This plate closes the top of a welding manipulator's column and carries the lift's reducer. Positions count from the column's axis, x to the side and y to the rear, in mm.

- Below: a welded cap, 720 x 640, on a 420 x 340 column with 10 mm walls. Its M12 threads are at x ±320, y ±120 and ±280.
- Above: reducer feet with M16 screws at x ±112, y −265 and −15. The output shaft is at y −140.
- Two chains pass down at x ±165, y −249 and again at y −31. Their end fittings are 34 across.
- Two lifting eyes, 150 wide and 20 thick, stand at x ±290.
- Load: 17 kN down at the shaft in use; 40 kN, 34 of them in the front chains, if the saddle jams and the motor stalls.
- It must come off for work on the counterweight.
- 40 a year.

The reducer's front feet stand 100 mm in front of the middle of the column's front wall. In a jam the front chains pull hardest, so these feet take about 32 of the 40 kN, and the plate bends over that wall with 32,000 × 100 = 3.2 kN m. Over the column's 420 mm of width and 20 mm of thickness that is about 114 MPa, and S235 is enough.

The thickness also serves the reducer's screws: 20 mm gives an M16 thread up to 1.25 diameters of engagement without nuts, which nobody could reach under the plate.

The outline follows the cap, 720 x 640 mm. Four 50 x 70 mm slots with 10 mm corners pass the chains and their end fittings. Eight 13.5 mm holes take the M12 bolts, so the plate lifts off.

The outline and slots are cut from plate, and the holes are drilled and tapped in a jig. The eyes are welded on before painting.

The model, in build123d:

```python
"""Top plate."""

from math import pi, sin
from build123d import *

CLEAR = {3: 3.4, 4: 4.5, 5: 5.5, 6: 6.6, 8: 9, 10: 11, 12: 13.5, 16: 17.5, 20: 22}
TOP_W = 720
TOP_D = 640
TOP_T = 20
TOP_BOLTS = [(x, y) for x in (-320, 320) for y in (-280, -120, 120, 280)]
CHAIN_X, CHAIN_PITCH = 165, 25.4  # ISO 606 16B-1
SPROCKET_TEETH = 27
SPROCKET_R = CHAIN_PITCH / 2 / sin(pi / SPROCKET_TEETH)
SHAFT_Y = -140
FRONT_RUN, REAR_RUN = SHAFT_Y - SPROCKET_R, SHAFT_Y + SPROCKET_R
CHAIN_SLOT = (50, 70)
REDUCER_FEET = [(x, y) for x in (-112, 112) for y in (-125, 125)]

with BuildPart() as plate:
    with BuildSketch():
        Rectangle(TOP_W, TOP_D)
        with Locations(*[(x, y) for x in (-CHAIN_X, CHAIN_X) for y in (FRONT_RUN, REAR_RUN)]):
            RectangleRounded(*CHAIN_SLOT, 10, mode=Mode.SUBTRACT)
    extrude(amount=TOP_T)
    with Locations(*TOP_BOLTS):
        Hole(CLEAR[12] / 2)
    with Locations(*[(x, SHAFT_Y + y) for x, y in REDUCER_FEET]):
        Hole(16 / 2)

result = plate.part
```
